The electronics in a spraying drone's nose need a cover against spray, sun and twigs, one that a fitter can take off with a single hand tool. It also carries a dome radar on a base about 110 mm wide.

The datum is the middle of the frame's front face; x runs forward, y across, z up. M4 fixings face forward at x = 94, y = ±108, z = 9, and at x = 52, y = ±148, z = 102. A lidar looks out through a 70 mm wide window from z = −3 to 121, on a front that leans from x = 150 to 169. The radar's seat is at x = 91, z = 139; three M4 screws come up through it at x = 117, y = 0 and x = 78, y = ±22.5, and a lead with a 9 mm plug at x = 46. A camera and lamps look out below, and 14 mm looms leave sideways at about z = 36.

The tank stands at x = −24. Antenna masts fill x = −45 to 15 beyond y = ±127. 400 a year.

I injection-mould the cowl in ASA, which keeps its toughness in the sun, with a 2.5 mm wall, and paint it.

All four screws face forward, so the mould opens fore and aft too. Screw wells, lidar window and the arch for camera and lamps then form without side cores. The wells widen outward for draft and let one driver reach every screw. Only the radar's holes lie across the pull; they are drilled afterwards.

The radar sits on a floor between two raised horns, which slopes by 1° so that it leaves the mould and drains. The horns run back to x = −19, 5 mm short of the tank, and stay within y = ±112 to clear the masts. Notches in the rear edge let the looms out, so the cowl slides off forward with them in place. Most outer edges are rounded by 5 mm.

The model, in CadQuery:

```python
"""Nose cowl, placed as in the whole aircraft: the brief's datum lies at x = 256, y = 0, z = 504."""

import math
import cadquery as cq

SIDES = (1, -1)  # left, right
BEAM_FRONT = 256
FRONT_Z = 537
COWL_R = 5  # of its edges
COWL_WALL, COWL_REAR, HORN_REAR, COWL_SILL = 2.5, 272, 237, 494
DOME_X = 347
DECK_Z = 643
DECK_SLOPE = 1
DOME_SCREWS = [(26, 0), (-13, 22.5), (-13, -22.5)]
WINDOW = (35, 501, 625)  # half width, bottom, top
BEZEL = ((406, 492), (425, 634))
SHEET_T = 2.28
COWL_SPACER = 50
COWL_SCREWS = [(350, 108, 513), (BEAM_FRONT + SHEET_T + COWL_SPACER, 148, 606)]  # seat, and place on the left side
CLEAR = {3: 3.4, 4: 4.5, 5: 5.5, 6: 6.6, 8: 8.5}


def tan(angle):
    return math.tan(math.radians(angle))


def both_sides(half):
    """A whole outline from the half that has positive first numbers."""
    return [*half, *[(-p[0], *p[1:]) for p in half[::-1] if p[0]]]


def facets(planes, inside, inset=0.0):
    """A convex body that is the same on both sides: each plane is three points of a facet on its left."""
    body = cq.Workplane("XY").box(1400, 1400, 1400).translate(inside)
    for points in planes:
        for side in SIDES:
            a, b, c = (cq.Vector(x, side * y, z) for x, y, z in points)
            normal = (b - a).cross(c - a).normalized()
            normal = normal * math.copysign(1, normal.dot(a - cq.Vector(*inside)))
            if side == 1 or abs(normal.y) > 1e-9:
                outside = cq.Workplane(cq.Plane(a - normal * inset, b - a, normal)).rect(4000, 4000).extrude(4000)
                body = body.cut(outside)
    return body


def eased(planes, inside, radius, inset=0.0):
    """The same body with round edges."""
    core = facets(planes, inside, radius).solids().val()
    shells = core.shell([], radius - inset).Shells()
    outer = max(shells, key=lambda s: s.BoundingBox().DiagonalLength)
    return cq.Workplane(obj=cq.Solid.makeSolid(outer))


def across(a, b):
    """The facet through two (x, z) points that runs square across the aircraft."""
    return (a[0], 0, a[1]), (b[0], 0, b[1]), (a[0], 1, a[1])


DECK = cq.Plane(cq.Location((DOME_X, 0, DECK_Z), (0, 1, 0), DECK_SLOPE))  # the floor between the cowl's horns
COWL_FLOOR = across((COWL_REAR, 458), (350, 470))
SHOULDER = [((272, 168, 460), (272, 165, 600), (345, 163, 470)), ((348, 161, 470), (386, 90, 494), (340, 160, 597)), ((272, 161, 626), (272, 100, 643), (330, 100, 639)),
            ((302, 160, 624), (338, 160, 597), (380, 92, 590)), across((385, 500), (386, 600)), across((272, 638), (400, 630))]
CREST = [((230, 106, 640), (230, 78, 694), (335, 100, 640)), ((230, 108, 500), (230, 108, 640), (400, 99, 640)), across((230, 694), (375, 684)), across((375, 684), (404, 658)), across((404, 658), (421, 622)),
         across((421, 622), (403, 494)), ((420, 80, 622), (402, 80, 494), (392, 99, 622)), ((374, 75, 684), (336, 100, 642), (420, 80, 622))]
BLEND = [((379, 99, 510), (390, 99, 615), (355, 134, 597)), ((390, 99, 615), (355, 134, 597), (335, 99, 652)), ((272, 99, 660), (335, 99, 652), (272, 128, 635)), across((389, 0), (389, 1)),
         across((272, 668), (400, 660)), across((0, 515), (1, 515)), ((272, 142, 500), (272, 142, 600), (345, 138, 500))]  # the sweep from shoulder to crest
BEZEL_FACETS = [across(*BEZEL), ((405, 47, 492), (424, 47, 634), (380, 53, 560)), across((424, 0), (424, 1)), across((425, 631), (412, 641)), across((412, 641), (300, 643))]
TROUGH = [across((DOME_X, DECK_Z), (DOME_X + 100, DECK_Z - 100 * tan(DECK_SLOPE))), ((230, 56, 645), (230, 60, 700), (430, 59.5, 641))]
FRONT_GROOVE = [across((414, 640), (394, 494)), ((390, 57, 500), (390, 57, 600), (430, 61, 600))]
COWL_ARCH = both_sides([(134, 440), (134, 472), (120, COWL_SILL + 3), (70, COWL_SILL + 3), (66, COWL_SILL), (0, COWL_SILL)])


def cowl_body(inset):
    """The cowl's skin, or with its wall as inset the room inside."""
    body = (
        eased(SHOULDER, (300, 0, 550), COWL_R, inset)
        .union(eased(CREST, (300, 0, 600), COWL_R, inset))
        .union(facets(BLEND, (300, 0, 600), inset))
        .cut(facets(TROUGH, (300, 0, 700), -inset))
        .cut(facets(FRONT_GROOVE, (440, 0, 560), -inset))
        .union(facets(BEZEL_FACETS + [across((375, 0), (375, 1))], (395, 0, 560), inset))
        .intersect(facets([COWL_FLOOR, across((HORN_REAR, 0), (HORN_REAR, 1))], (300, 0, 600), -2 * inset))
    )
    for x, y, z in COWL_SCREWS:
        for side in SIDES:
            start, d = (x, 9 + 2 * 2) if inset else (x + COWL_WALL, 9)
            rod = cq.Solid.makeCone(d / 2, (d + 1.8) / 2, 50, cq.Vector(start, side * y, z), cq.Vector(1, 0, 0))
            body = body.cut(cq.Workplane(obj=rod))
    return body


half, low, high = WINDOW
cowl = cowl_body(0).cut(cowl_body(COWL_WALL))

rear = (
    cq.Workplane("XZ")
    .polyline([(HORN_REAR - 5, 440), (COWL_REAR, 440), (COWL_REAR, 632), (HORN_REAR - 5, 640)])
    .close()
    .extrude(200, both=True)
)
horn_sides = (
    cq.Workplane("XY", origin=(0, 0, 600))
    .pushPoints([((HORN_REAR - 5 + COWL_REAR) / 2, side * (112 + 200) / 2) for side in SIDES])
    .rect(COWL_REAR - HORN_REAR + 5, 200 - 112)
    .extrude(100)
)
cowl = cowl.cut(rear).cut(horn_sides)

# for the front looms
looms = (
    cq.Workplane("XZ")
    .polyline([(COWL_REAR - 1, FRONT_Z - 11), (COWL_REAR + 13, FRONT_Z - 9), (COWL_REAR + 13, FRONT_Z + 15), (COWL_REAR - 1, FRONT_Z + 17)])
    .close()
    .extrude(200, both=True)
    .edges("|Y and >X")
    .fillet(6)
)
arch = (
    cq.Workplane("YZ", origin=(330, 0, 0))
    .polyline(COWL_ARCH)
    .close()
    .extrude(110)
    .edges("|X")
    .filter(lambda e: abs(abs(e.Center().y) - 120) < 1)
    .fillet(10)
)
cowl = cowl.cut(looms).cut(arch)

window = (
    cq.Workplane("YZ", origin=(390, 0, (low + high) / 2))
    .sketch()
    .rect(2 * (half + 0.7), high - low + 1.4)
    .vertices()
    .fillet(3)
    .finalize()
    .extrude(40, taper=1)
)
slot = (
    cq.Workplane("YZ", origin=(392, 0, 0))
    .polyline([(84, 578), (89, 583), (89, 613), (84, 618)])
    .close()
    .extrude(28, taper=0.7)
)
cowl = cowl.cut(window).cut(slot).cut(slot.mirror("XZ"))

for x, y, z in COWL_SCREWS:
    holes = (
        cq.Workplane("YZ", origin=(x - 0.5, 0, 0))
        .pushPoints([(side * y, z) for side in SIDES])
        .circle(CLEAR[4] / 2)
        .extrude(COWL_WALL + 1.5)
    )
    cowl = cowl.cut(holes)

deck = cq.Workplane(DECK).workplane(offset=0.5)
dome_holes = deck.pushPoints(DOME_SCREWS).circle(CLEAR[4] / 2).extrude(-(COWL_WALL + 1.5))
cable_hole = deck.pushPoints([(-45, 0)]).circle(14 / 2).extrude(-(COWL_WALL + 1.5), combine=False)
cowl = cowl.cut(dome_holes).cut(cable_hole)

result = cowl
```
